The upper arm of a hanging robot joins two parallel axes, shoulder and elbow, 1,350 mm apart. Take x from shoulder to elbow, z rearward, and y from the forearm's middle plane. At y = −110 the shoulder gear's case (340 mm spigot, 24 M12 on 368 mm) is screwed on; at y = −184 the elbow gear's carrier (250 mm, 14 M16 on 164 mm), whose screws come from the far side. The shoulder drives with up to 17.5 kNm. A balancing cylinder pushes with 45 kN on a 35 mm pin at x = 15, z = 163; its 40 mm eye is centred at y = −240, and its rod swings through 146° about the pin: from the shoulder end, round by the rear, to 35° off the line to the elbow. A 24 mm cable bundle must run along the arm, protected. The forearm's end-stop buffers run at 200 mm radius and leave 15° free, on the shoulder side of the elbow. 30 a year.

The forearm hangs beside this arm, so its load twists as well as bends. A closed box answers both. At x = 560 it is 280 × 180 mm with 16 mm walls, and carries what drive and cylinder give together: 17.5 kNm and at most 45 kN × 0.164 m = 7.4 kNm. These 24.9 kNm give roughly 32 N/mm², which is little for ductile iron.

I cast it in ductile iron round one long core. The hollow becomes the cable duct, and gear seats, pin bosses and the stop lug come with the casting.

The shoulder end stays open for cables and cylinder rod, and a 44 mm slot runs on through the rear wall to x = 145, where the rod swings past. That would leave the outer wall loose just where 45 kN arrives, so a 13 mm web ties it to the hub. The cylinder's eye lies on one side of the web, the cables pass on the other. The pin is held in a boss on each side of the eye.

At the elbow a teardrop window in the outer wall lets a wrench reach the 14 screws and lets the cables out. A lug fills the free 15° for the buffers.

The part in build123d (millimetres):

```python
"""Link arm."""

import math
from collections import namedtuple
from functools import cache
from build123d import *

LINK = 1350
LIMITS = {"track": (-3115, 2885), "A1": (-185, 185), "A2": (-140, -14), "A3": (-120, 168), "A4": (-350, 350), "A5": (-122.5, 122.5), "A6": (-350, 350)}
OVERRUN = 1  # A1 to A3 meet their buffers about this far past the controller's limits
GAUGE = 8
PITCH = {3: 0.5, 4: 0.7, 5: 0.8, 6: 1, 8: 1.25, 10: 1.5, 12: 1.75, 16: 2, 20: 2.5, 24: 3}
CLEARANCE = {3: 3.4, 4: 4.5, 5: 5.5, 6: 6.6, 8: 9, 10: 11, 12: 13.5, 16: 17.5, 24: 26}
OIL_THREAD, TAPER_THREAD = (16, 1.5), (10, 1)  # DIN 908 and DIN 906
LEAD_IN = 0.5
STOCK, DRAFT, TOOLING_HOLE, DRILL_POINT = 4, 2, 6.6, 118
SLOPE = math.tan(math.radians(DRAFT))
Reducer = namedtuple("Reducer", "carrier case flange case_circle case_screws carrier_circle carrier_screws")
A2_GEAR = Reducer(310, 340, 395, 368, 24, 272, 16)
A2_HUB = -110
A2_SPIGOT = -140
A3_GEAR = Reducer(250, 272, 325, 299, 20, 164, 14)
A3_FACE = -184
Dog = namedtuple("Dog", "inside outside angle thickness screws grip buffer_r buffer_z")
A3_DOG = Dog(138, 215, 46, 25, (0, 1, 2), 12, 200, 12.5)
BUMPER_H = 15
A3_LUG = (168, 220, 36)
LINK_ROWS = [(-10, -245, 225, -120, -335), (90, -245, 200, -120, -335), (250, -182, 152, -126, -333), (560, -130, 150, -146, -326), (1080, -112, 140, -174, -314), (1260, -150, 156, -178, -310), (LINK, -162, 162, -178, -310)]
LINK_PARTING, LINK_FACET, LINK_EDGE, HUB_R = -200, 26, 14, 208
LINK_WALL, ELBOW_FLOOR = 16, -210
LINK_WEB_X, LINK_WEB_Z, LINK_WEB_T, LINK_WEB_R = (10, 320), 60, 13, 5  # a web ties the outer wall to the hub at the open end
TEARDROP_R, TEARDROP_TIP = 102, 175
LINK_PANEL_X, LINK_PANEL_Z, LINK_PANEL_H = (160, 1050), (15, 95), 3
BALANCER_Y = -240
BALANCER_PIN = (15, 163)
PIN_D = 35
EYE_W = 40
PIN_FACE = -336
PIN_END = -180
WAYS = {"+X": (1, 0, 0), "-X": (-1, 0, 0), "+Y": (0, 1, 0), "-Y": (0, -1, 0), "+Z": (0, 0, 1), "-Z": (0, 0, -1)}
Holes = namedtuple("Holes", "way points d depth kind blind pitch", defaults=(None, False, None))
Seat = namedtuple("Seat", "way points d height bore boss mouth", defaults=(0, 0, 0))
Groove = namedtuple("Groove", "way points d width land")
Flat = namedtuple("Flat", "way points along length width height corner")


def facing(way, at=(0, 0, 0)):
    """A way is one of the six names, or a radial direction."""
    return Plane(origin=at, z_dir=WAYS.get(way, way), x_dir=(0, 0, 1) if way not in WAYS else (0, 1, 0) if "X" in way else (1, 0, 0))


def polar(r, angle):
    return r * math.cos(math.radians(angle)), r * math.sin(math.radians(angle))


def spread(axis, centre, offsets):
    """Points about a centre, in the plane across that axis."""
    x, y, z = centre
    return [{"X": (x, y + u, z + v), "Y": (x + u, y, z + v), "Z": (x + u, y + v, z)}[axis] for u, v in offsets]


def ring(axis, centre, d, count, start=0.0, skip=()):
    return spread(axis, centre, [polar(d / 2, (k + start) * 360 / count) for k in range(count) if k not in skip])


def shifted(points, way, by):
    return [tuple(Vector(p) + Vector(WAYS.get(way, way)) * by) for p in points]


def passing(tapped, grip):
    """Clearance holes in the piece that lies on these tapped holes."""
    return Holes(tapped.way, shifted(tapped.points, tapped.way, grip), CLEARANCE[tapped.d], grip)


def fit(way, points, d, height, bore=0):
    """A seat with a lead-in, for a bearing, seal or spigot."""
    return Seat(way, points, d, height, bore, mouth=height)


def dowel_holes(way, d, *points):
    return Holes(way, list(points), d, d + 4, "ream", True)


def gauge_hole(way, point, through=0):
    return Holes(way, [point], GAUGE, through or GAUGE, "ream", not through)


def pitch_of(holes):
    return holes.pitch or PITCH.get(holes.d, 0)


def drill_size(holes):
    return {"tap": round(holes.d - pitch_of(holes) + 0.01, 1), "ream": holes.d - 0.3, None: holes.d}[holes.kind]


def drill_depth(holes):
    """To the end of the full diameter."""
    return holes.depth + (2 * pitch_of(holes) if holes.kind == "tap" else 0)


def point_length(d):
    return d / 2 / math.tan(math.radians(DRILL_POINT / 2))


def turned(profile, on=Plane.XY):
    """A solid of revolution from (radius, height) corners; a third number rounds that corner."""
    return on * Solid.revolve(Plane.XZ * outline(profile), 360, Axis.Z)


def outline(points):
    face = Face(Wire.make_polygon([(p[0], p[1], 0) for p in points]))
    for p in points:
        if len(p) > 2:
            face = face.fillet_2d(p[2], [min(face.vertices(), key=lambda v: math.hypot(v.X - p[0], v.Y - p[1]))])
    return face


def rod(d, z0, z1, on=Plane.XY):
    return Solid.make_cylinder(d / 2, abs(z1 - z0), on.offset(min(z0, z1)))


def block(x0, x1, y0, y1, z0, z1):
    return Solid.make_box(x1 - x0, y1 - y0, z1 - z0, Plane((x0, y0, z0)))


def prism(points, z0, z1, on=Plane.XY):
    return on * Solid.extrude(Pos(0, 0, z0) * outline(points), (0, 0, z1 - z0))


def oblong(w, h, r, x=0, y=0):
    return [(x + a * w / 2, y + b * h / 2, r) for a, b in ((-1, -1), (1, -1), (1, 1), (-1, 1))]


def remove(*solids):
    add(list(solids), mode=Mode.SUBTRACT)


def machine(*features):
    """Cuts holes, seats and flats from the part that is being built."""
    cutters = []
    for f in features:
        if isinstance(f, Flat):
            places = [Plane(origin=p, z_dir=WAYS[f.way], x_dir=WAYS[f.along]) for p in f.points]
            cutters += [prism(oblong(f.length, f.width, min(f.corner, f.width / 2 - 0.001)), 0, f.height, on) for on in places]
            continue
        if isinstance(f, Groove):
            clear = f.land / 2 + math.copysign(0.1, f.land - f.d)
            profile = [(f.d / 2, 0), (clear, 0), (clear, f.width), (f.d / 2, f.width)]
        elif isinstance(f, Seat):
            wall = lambda r, lead: [(r, 0), (r, f.mouth - LEAD_IN), (r + lead, f.mouth)] + [(r + lead, f.height)] * (f.height > f.mouth) if f.mouth and lead else [(r, 0), (r, f.height)]
            profile = wall(f.d / 2, 0 if f.boss else LEAD_IN) + wall(f.boss / 2, -LEAD_IN if f.boss else 0)[::-1]
        else:
            r, deep = drill_size(f) / 2, drill_depth(f)
            mouth = [(f.d / 2 + LEAD_IN, 0), (f.d / 2, -LEAD_IN)] if f.kind == "ream" else [(f.d / 2, 0)]
            tip = [(r, -f.depth)] * bool(f.kind) + [(r, -deep)] * (f.kind == "tap") + [(0, -deep - point_length(2 * r))]
            profile = [(0, 0), *mouth, (f.d / 2, -f.depth), *(tip if f.blind else [(0, -f.depth)])]
        cutter = turned(profile)
        cutters += [facing(f.way, p) * cutter for p in f.points]
    if cutters:
        remove(*cutters)


def even(rows, count=16):
    """Rows at even steps, on curves that pass through the given ones and never overshoot them."""
    steps = [b[0] - a[0] for a, b in zip(rows, rows[1:])]
    rates = [[(v - u) / h for u, v in zip(a, b)] for a, b, h in zip(rows, rows[1:], steps)]
    slopes = [rates[0], *([2 * p * q / (p + q) if p * q > 0 else 0 for p, q in zip(a, b)] for a, b in zip(rates, rates[1:])), rates[-1]]
    out = []
    for i in range(count):
        s, k = i * sum(steps) / (count - 1), 0
        while k < len(steps) - 1 and s > steps[k]:
            s, k = s - steps[k], k + 1
        t, h = s / steps[k], steps[k]
        out.append([(1 + 2 * t) * (1 - t) ** 2 * a + t * (1 - t) ** 2 * h * p + t * t * (3 - 2 * t) * b + t * t * (t - 1) * h * q for a, b, p, q in zip(rows[k], rows[k + 1], slopes[k], slopes[k + 1])])
    return out


def faceted_section(x, z0, z1, far, near, parting, facets, edge):
    """A six-sided outline across X, widest at the parting, with four rounded edges."""
    a, b = facets
    return Plane.YZ.offset(x) * outline([(parting, z0), (far, z0 + a, edge), (far, z1 - a, edge), (parting, z1), (near, z1 - b, edge), (near, z0 + b, edge)])


def dog_start(dog, gear):
    """The angle of the dog's first end face, from x toward z of the link that carries it."""
    return (sum(dog.screws) / len(dog.screws) + 0.5) * 360 / gear.case_screws - dog.angle / 2


def dog_sweep(dog, gear, axis):
    """The two angles on the other link that its buffers reach."""
    past = OVERRUN + math.degrees(BUMPER_H / dog.buffer_r)
    return dog_start(dog, gear) - LIMITS[axis][1] - past, dog_start(dog, gear) + dog.angle - LIMITS[axis][0] + past


def stop_lug(inside, outside, start, angle, centre, height):
    def section(lift):
        inset = lift * SLOPE
        turn = math.degrees(inset / inside)
        arcs = [[polar(r, start + a) for a in (turn, angle / 2, angle - turn)] for r in (inside + inset, outside - inset)]
        return facing("-Y", centre).offset(math.copysign(lift, -height)) * Wire([*(Edge.make_three_point_arc(*arc) for arc in arcs), *(Edge.make_line(arcs[0][k], arcs[1][k]) for k in (0, 2))])

    return Solid.make_loft([section(0), section(abs(height))], True)


def oil_port(way, depth, *points, thread=OIL_THREAD):
    return Holes(way, list(points), thread[0], depth, "tap", thread == TAPER_THREAD, thread[1])


def boss(d, length, on, edge=3):
    """A round boss of that diameter at its tip, which grows by the draft toward the plane."""
    return turned([(0, 0), (d / 2 + length * SLOPE, 0), (d / 2, length, edge), (0, length)], on)


def balancer_pin(y):
    return (BALANCER_PIN[0], y, BALANCER_PIN[1])


A2_CASE_TAPS = Holes("+Y", ring("Y", (0, A2_HUB, 0), A2_GEAR.case_circle, A2_GEAR.case_screws, 0.5), 12, 24, "tap", True)
A3_CARRIER_TAPS = Holes("-Y", ring("Y", (LINK, A3_FACE, 0), A3_GEAR.carrier_circle, A3_GEAR.carrier_screws, 0.5), 16, 28, "tap", True)
PIN_CAP_TAPS = Holes("-Y", ring("Y", balancer_pin(PIN_FACE), 54, 4, 0.5), 6, 12, "tap", True)
ELBOW_BRACKET_TAPS = Holes("-Y", [(LINK - 8, ELBOW_FLOOR, z) for z in (15, 35)], 6, 12, "tap", True)
LINK_CLIPS = [(240, -310, -45), (1080, -292, 38)]  # pads inside the outer wall
LINK_CLIP_GRIP = 18
A2_OIL_TAP = oil_port("-Y", 32, *[(-95, LINK_PARTING - 2, z) for z in (-90, 90)])
A2_CASE_DOWEL, A3_CARRIER_DOWEL = dowel_holes("+Y", 10, (-186, A2_HUB, 0)), dowel_holes("+Y", 10, (LINK + 50, A3_FACE, 0))
A3_GAUGE_X = -(A3_GEAR.carrier + A3_GEAR.case) / 4
DRESS_TAPS = Holes("-Y", [(x, -321, -10) for x in (565, 725)], 10, 16, "tap")  # for the holder of a tool's hoses
LINK_TOOLING = [Holes("-Y", shifted(A2_OIL_TAP.points, "-Y", 2) + [(LINK - 146, LINK_PARTING, z) for z in (-10, 10)], TOOLING_HOLE, 34)]
LINK_CUTS = [Seat("+Y", [(0, A2_HUB, 0)], 2 * HUB_R + 6, STOCK + 1, 320), fit("+Y", [(0, A2_SPIGOT - 2, 0)], A2_GEAR.case, A2_HUB - A2_SPIGOT + 2, 316),
             Seat("+Y", [(LINK, A3_FACE, 0)], A3_GEAR.carrier, 8, mouth=LINK_ROWS[-1][3] - A3_FACE), Seat("-Y", [(LINK, ELBOW_FLOOR, 0)], 194, STOCK + 1), Seat("-Y", [balancer_pin(PIN_FACE)], 90, STOCK + 1),
             Seat("-Y", shifted(LINK_CLIPS, "-Y", LINK_CLIP_GRIP), 14, 8), Seat("-Y", A2_OIL_TAP.points, 36, 3, boss=13), Seat("-Y", DRESS_TAPS.points, 24, 7), DRESS_TAPS,
             A2_CASE_DOWEL, A3_CARRIER_DOWEL, gauge_hole("+Y", (LINK + A3_GAUGE_X, LINK_ROWS[-1][3] + 1, 0), 37),
             A2_CASE_TAPS, passing(A3_CARRIER_TAPS, A3_FACE - ELBOW_FLOOR), PIN_CAP_TAPS, ELBOW_BRACKET_TAPS, oil_port("-Y", 34, *LINK_TOOLING[0].points[:2]), Holes("-Y", shifted(LINK_CLIPS, "-Y", LINK_CLIP_GRIP), CLEARANCE[6], LINK_CLIP_GRIP),
             Holes("-Y", [balancer_pin(PIN_FACE)], PIN_D, PIN_END - PIN_FACE + 2, "ream", True)]


def link_body(wall=0):
    """The faceted beam with its round end; with a wall, the room inside it."""
    rows = even(LINK_ROWS, 20)
    rows[0][0] -= bool(wall)
    inner_facet, edge = (3, 4) if wall else (5, LINK_EDGE)
    faces = [faceted_section(x, z0 + wall, z1 - wall, far - wall, near + wall, LINK_PARTING - wall, (inner_facet, LINK_FACET - wall / 4), edge) for x, z0, z1, far, near in rows]
    half = faces[-1] & block(LINK - 1, LINK + 1, -400, 0, 0, 400)
    return Solid.make_loft([f.outer_wire() for f in faces]) + Solid.revolve(half.faces()[0], 180, Axis((LINK, 0, 0), (0, 1, 0)))


def link_panel():
    """The raised strip along the outer face."""
    (z0, z1), stations = LINK_PANEL_Z, [(row[0], row[-1]) for row in even(LINK_ROWS, 32) if LINK_PANEL_X[0] < row[0] < LINK_PANEL_X[1]]
    lean = lambda x: (sum(LINK_PANEL_X) / 2 - x) / 100
    return Solid.make_loft([Wire.make_polygon([(x, y + 3, z0), (x, y + 3, z1), (x + lean(x), y - LINK_PANEL_H, z1 - 6), (x + lean(x), y - LINK_PANEL_H, z0 + 6)]) for x, y in stations])


def link_hub():
    top = A2_HUB + STOCK
    return turned([(0, top), (HUB_R - 4, top), (HUB_R, LINK_PARTING), (HUB_R - 8, LINK_PARTING - 4), (0, LINK_PARTING - 4)], facing("+Y"))


@cache
def link_skin():
    seat = A2_GEAR.case / 2 - STOCK
    with BuildPart() as skin:
        add(link_body())
        add([link_hub(), link_panel()])
        low, high = dog_sweep(A3_DOG, A3_GEAR, "A3")
        add(stop_lug(*A3_LUG[:2], high, 360 + low - high, (LINK, A3_FACE, 0), A3_LUG[2]))
        add(boss(80, LINK_PARTING - PIN_FACE + STOCK, facing("-Y", balancer_pin(LINK_PARTING)), 2))
        remove(turned([(0, -100), (seat, -100), (seat - 4, -176, 16), (0, -176)], facing("+Y")))  # the A2 gear's oil room
        add(boss(48, 20, facing("+Y", balancer_pin(PIN_END))))
    return skin.part


def teardrop(y, grow=0):
    r = TEARDROP_R + grow
    touch = polar(r, 180 - math.degrees(math.acos(TEARDROP_R / TEARDROP_TIP)))
    tip, other = (-TEARDROP_TIP * r / TEARDROP_R, 0), (touch[0], -touch[1])
    face = Face(Wire([Edge.make_line(tip, touch), Edge.make_three_point_arc(touch, (r, 0), other), Edge.make_line(other, tip)]))
    return facing("-Y", (LINK, y, 0)) * face.fillet_2d(16 + grow, [face.vertices().sort_by(Axis.X)[0]]).outer_wire()


@cache
def link_rooms():
    with BuildPart() as room:
        add(link_body(LINK_WALL))
        remove(link_hub(), turned([(0, 150), (135, 150), (122, STOCK - ELBOW_FLOOR, 8), (0, STOCK - ELBOW_FLOOR)], facing("-Y", (LINK, 0, 0))))
        remove(*[rod(76, y0, y1, facing("+Y", balancer_pin(0))) for y0, y1 in ((-340, BALANCER_Y - EYE_W / 2 - 2), (BALANCER_Y + EYE_W / 2 + 2, -190))])
        remove(*[rod(24, 0, 20, facing("-Y", p)) for p in LINK_CLIPS])
        remove(prism(oblong(LINK_WEB_X[1] - LINK_WEB_X[0], LINK_WEB_T, LINK_WEB_R, sum(LINK_WEB_X) / 2, LINK_WEB_Z), 0, -PIN_FACE, Plane.XZ))
        fillet(room.edges(Select.NEW).filter_by_position(Axis.Y, PIN_FACE, LINK_PARTING - 3), LINK_WEB_R)
        add(Solid.make_loft([teardrop(-270), teardrop(-320, 2)], True))
        add(prism([(-45, -22), (145, -22, 10), (145, 22, 10), (-45, 22)], BALANCER_PIN[1] - 50, 230, Plane((0, BALANCER_Y, 0))))  # the balancer's rod swings here
    return [room.part]


with BuildPart() as part:
    add(link_skin())
    remove(*link_rooms())
    machine(*LINK_TOOLING, *LINK_CUTS)

result = part.part
```
